Design the driven end of a servo joint for a block-built robot arm. It carries the shaft's turn into building blocks.

Heights start at the end of the servo's collar, on the shaft axis. The collar is 10.2 mm across and holds a bronze bush of 7 mm outside diameter, flush with its end. The shaft stands 3.3 mm out, with a 20-tooth spline, 4.2 mm at the roots and 4.8 at the tips, and an M2 thread in its end for a pan-head screw 5 mm long. A 0.4 mm chamfer leaves that end 4 mm across.

Building blocks join from 3 to 13 mm height, on a 20 x 20 mm square about the axis. They have 6.45 mm square studs, 8 mm long, and 6.4 mm sockets, centred 5 mm from the axis lines.

The shaft gives up to 0.43 N m, and the arm can tilt the joint with 0.4 N m. Indoors; 80,000 a year.

The part is half building block, half servo horn. The block half is 20 x 20 x 10 mm, with four sockets in its open face, one in each side and one stud. ABS gives the sockets their spring, and four slides form the sides.

The horn half is an 8 mm hub that reaches down to 0.05 mm above the bush. Its splined bore has about 2.3 mm of full engagement. At 0.43 N m the flanks see 0.43 / 0.00225 = 191 N on 20 x 0.28 x 2.3 = 13 mm², or 15 MPa, which ABS bears.

The screw clamps a 1.2 mm web against the shaft's end. When the arm tilts the joint, the hub tips over the edge of the shaft's end until its rim lands on the collar, and the screw pulls with up to 0.4 / 0.002 = 200 N. That is 23 MPa under its 4 mm head, which ABS bears for moments. A 5.3 mm bore down the middle lets the screwdriver through.

The part in CadQuery (millimetres):

```python
"""Rotary block. The driven end block: a splined hub under four sockets. The hub's end bears on the bush.
The origin is the middle of the block half, 8 mm above the collar's end; z points away from the servo.
BODY_Z, END_BLOCK_Z, SPLINE_END, HORN_SEAT and COLLAR_TOP are heights in the servo, where the collar ends at 17."""

import math
import cadquery as cq

PITCH = 10
HALF = PITCH / 2
CUBE = 2 * PITCH
EDGE = 0.5                      # radius on all outer edges
FLOOR, WEB, RIB = 1.4, 1.0, 1.0
DRAFT = 0.55
SOCKET, LEAD_IN = 6.4, 0.3
GRIP = 0.05                     # a stud is this much larger than its window
STUD, MOUTH = SOCKET + GRIP, SOCKET + 0.06      # a drafted socket is wider at its mouth, and grips deeper down
STUD_LONG = 8
STUD_HOLLOW = 4
LAND = 2.8                      # the root of a stud and the foot of a cell are straight for this length
STUD_NOSE, NOSE = 0.8, 6
WINDOW_DEEP = 2                 # a side window is cut through the wall and the ribs on it
TWIN_RIBS = (3.0, 5.25)         # ribs on the partitions of an end block, from its middle
WINDOW_RIBS = 2.3               # between the two ribs of a ribbed window
BODY_Z = (-16, 14)
END_BLOCK_Z = 25
RUN = 0.2
END_PLAY = 0.1
HUB = 8
COLLAR_LONG = 3
MARK_WIDE, MARK_DEEP = (1, 1.5), 0.4                    # grooves along collar and hub
ACCESS = 5.3                                            # bore for the driver, down the middle of an end block
SPLINE_TEETH, SPLINE_D, SPLINE_END = 20, (4.2, 4.8), 20.3                        # the 20-tooth spline of micro servos
HORN_SEAT = 21.5
HORN_THREAD = 2


def pad(x, y, z, long, wide, high, taper=0):
    """A rectangular block on the height z, narrowing on the way if it has a taper."""
    return cq.Workplane("XY", origin=(x, y, z)).rect(long, wide).extrude(high, taper=taper)


def stud():
    """A hollow square stud: a land and a drafted shank that grip, and a tapered nose."""
    shank_long = STUD_LONG - STUD_NOSE - LAND
    shank = STUD - 2 * shank_long * math.tan(math.radians(DRAFT))
    return (
        cq.Workplane("YZ", origin=(PITCH, HALF, 0))
        .rect(STUD, STUD).extrude(LAND)
        .faces(">X").workplane().rect(STUD, STUD).extrude(shank_long, taper=DRAFT)
        .faces(">X").workplane().rect(shank, shank)
        .extrude(STUD_NOSE, taper=math.degrees(math.atan((shank - NOSE) / 2 / STUD_NOSE)))
        .faces(">X").workplane().rect(STUD_HOLLOW, STUD_HOLLOW).cutBlind(-STUD_LONG, taper=1)
    )


def ribbed_window():
    """A window that is wider toward the block's middle, where two ribs grip the stud."""
    at = (PITCH, -HALF, 0)
    ribs = (
        cq.Workplane("YZ", origin=at).center((SOCKET + RIB) / 2, 0)
        .rarray(1, WINDOW_RIBS, 1, 2).rect(RIB, RIB).extrude(-WINDOW_DEEP)
    )
    lead_in = (
        cq.Workplane("YZ", origin=at)
        .rect(SOCKET + 2 * LEAD_IN, SOCKET + 2 * LEAD_IN).extrude(-LEAD_IN, taper=45)
    )
    return (
        cq.Workplane("YZ", origin=at).center(RIB / 2, 0)
        .rect(SOCKET + RIB, SOCKET).extrude(-WINDOW_DEEP)
        .cut(ribs)
        .union(lead_in)
    )


def cell():
    """The quarter of an end block on +x +y: ribs on the partitions grip a stud, and so do the plain outer walls."""
    drop = PITCH - FLOOR - LAND
    shrink = drop * math.tan(math.radians(DRAFT))
    foot = HALF - drop
    low, high = WEB / 2, HALF + MOUTH / 2
    middle, wide = (low + high) / 2, high - low
    room = pad(middle, middle, HALF, wide, wide, -drop, DRAFT).union(
        pad(middle, middle, foot, wide - 2 * shrink, wide - 2 * shrink, -LAND))

    # the ribs are widest at the foot
    rib, root = RIB + 2 * shrink, HALF - MOUTH / 2 + shrink - 1
    for along in TWIN_RIBS:
        for x, y, rib_x, rib_y in ((root, along, 2, rib), (along, root, rib, 2)):
            room = room.cut(pad(x, y, foot, rib_x, rib_y, drop, DRAFT))
            room = room.cut(pad(x, y, foot, rib_x, rib_y, -LAND))

    return room.union(pad(HALF, HALF, HALF, SOCKET + 2 * LEAD_IN, SOCKET + 2 * LEAD_IN, -LEAD_IN, 45))


def block():
    body = cq.Workplane("XY").box(CUBE, CUBE, PITCH).edges().fillet(EDGE)
    room, window = cell(), ribbed_window()
    for turn in (0, 90, 180, 270):
        body = body.cut(room.rotate((0, 0, 0), (0, 0, 1), turn))
        body = body.cut(window.rotate((0, 0, 0), (0, 0, 1), turn))
    return body.union(stud())


COLLAR_TOP = BODY_Z[1] + COLLAR_LONG


def spline(grow=0):
    """Straight teeth: the rotary block goes on in steps of 18 degrees."""
    step, (root, tip) = 360 / SPLINE_TEETH, SPLINE_D
    corners = [(d / 2 + grow, math.radians(k * step + part * step)) for k in range(SPLINE_TEETH)
               for d, part in ((root, -0.33), (tip, -0.14), (tip, 0.14), (root, 0.33))]
    return [(r * math.cos(a), r * math.sin(a)) for r, a in corners]


nose, seat = COLLAR_TOP + END_PLAY / 2 - END_BLOCK_Z, HORN_SEAT - END_BLOCK_Z
end = SPLINE_END - END_BLOCK_Z

marks = (
    cq.Workplane("XY", origin=(0, 0, nose))
    .pushPoints([(0, -HUB / 2), (0, HUB / 2)])
    .rect(MARK_WIDE[1], 2 * MARK_DEEP).extrude(-HALF - nose)
)
hub = cq.Workplane("XY", origin=(0, 0, nose)).circle(HUB / 2).extrude(-HALF - nose).cut(marks)
horn_seat = cq.Workplane("XY", origin=(0, 0, -HALF)).circle((ACCESS + RIB) / 2).extrude(seat + HALF)

teeth = cq.Workplane("XY", origin=(0, 0, nose)).polyline(spline(0.02)).close().extrude(end - nose)
funnel_r = (SPLINE_D[0] - 0.1) / 2
funnel = cq.Solid.makeCone(funnel_r + 2 * LEAD_IN, funnel_r, 2 * LEAD_IN, cq.Vector(0, 0, nose), cq.Vector(0, 0, 1))
thread = cq.Workplane("XY", origin=(0, 0, end)).circle((HORN_THREAD + RUN) / 2).extrude(-end)
access_r = ACCESS / 2 - (HALF - seat) * math.tan(math.radians(DRAFT))
access = cq.Solid.makeCone(access_r, ACCESS / 2, HALF - seat, cq.Vector(0, 0, seat), cq.Vector(0, 0, 1))

result = (
    block()
    .union(hub)
    .union(horn_seat)
    .cut(teeth)
    .cut(cq.Workplane(obj=funnel))
    .cut(thread)
    .cut(cq.Workplane(obj=access))
)
```
